This block turns a gear shaper's cutter spindle while the spindle strokes. Heights run from the spindle's shoulder, at the top of its stroke. Above it come a 69.98 mm seat up to 214, then an M65 x 2 thread from 219 to 250 for a 12 mm lock nut. A 20 x 12 x 100 key, centred at 110, stands 4.5 mm proud.

The block slides in an iron sleeve, 110 mm between two flat faces and 152 mm the other way, with 20 mm corner radii. The key points along the 152. Four 4 mm oil holes open in the flat faces at height 25, about 24 mm either side of the middle, fed at 70 bar through 0.25 mm orifices.

The spindle works between 171 mm below this position and 5 mm above, at up to 800 short strokes a minute. Torque is 580 N m either way, briefly 1,680. Quantity: 24 a year.

The torque has to cross a sliding joint without wear, so the block floats on the oil that the sleeve supplies. It is a 144 mm round, 220 mm long, with two flats 109.95 mm apart. That leaves 0.025 mm of film per side.

Each flat has two pockets, 24 x 184 mm and about 1.5 mm deep. The holes sweep 176 mm plus their own 4 mm, so they stay within the pockets. Diagonal pockets work as a pair: 580 N m / 48 mm = 12.1 kN, or 27 bar of pressure difference over a pocket. At 1,680 N m the film may close, so the flats must survive contact.

That is why I choose nitriding steel. It is turned, the flats and pockets are milled, and the keyway is broached right through. After nitriding, which distorts little, it is ground. The 20 mm keyway is 4.9 mm deep, which clears the key's top by 0.4 mm.

The model, in CadQuery:

```python
"""Moving guide."""

import cadquery as cq

EDGE = 1  # the chamfer on turned corners
GUIDE_D, GUIDE_FLATS, GUIDE_Z, GUIDE_SEAT = 144, 110, (1890, 2110), 70
GUIDE_KEY = (20, 12, 100)
GUIDE_KEY_DEPTHS = (7.5, 4.9)
GUIDE_POCKET = (24, 184, 1.5)
GUIDE_POCKET_X = 24

length, (width, run, depth) = GUIDE_Z[1] - GUIDE_Z[0], GUIDE_POCKET

# straight, for spur teeth; each flat floats on two pockets, which take the cutting torque either way
guide = (
    cq.Workplane("XY")
    .circle(GUIDE_D / 2)
    .circle(GUIDE_SEAT / 2)
    .extrude(length)
    .faces("<Z or >Z")
    .edges()
    .chamfer(EDGE)
)
guide = guide.intersect(
    cq.Workplane("XY").box(GUIDE_D + 2, GUIDE_FLATS - 0.05, length, centered=(True, True, False))
)

for s in (1, -1):
    pockets = (
        cq.Workplane("XZ", origin=(0, s * (GUIDE_FLATS / 2 - depth), length / 2))
        .pushPoints([(-GUIDE_POCKET_X, 0), (GUIDE_POCKET_X, 0)])
        .rect(width, run)
        .extrude(-s * GUIDE_D)
        .edges("|Y")
        .fillet(8)
    )
    guide = guide.cut(pockets)

keyway = cq.Workplane("XY").box(
    GUIDE_SEAT / 2 + GUIDE_KEY_DEPTHS[1], GUIDE_KEY[0], length, centered=(False, True, False)
)
guide = guide.cut(keyway)

result = guide
```
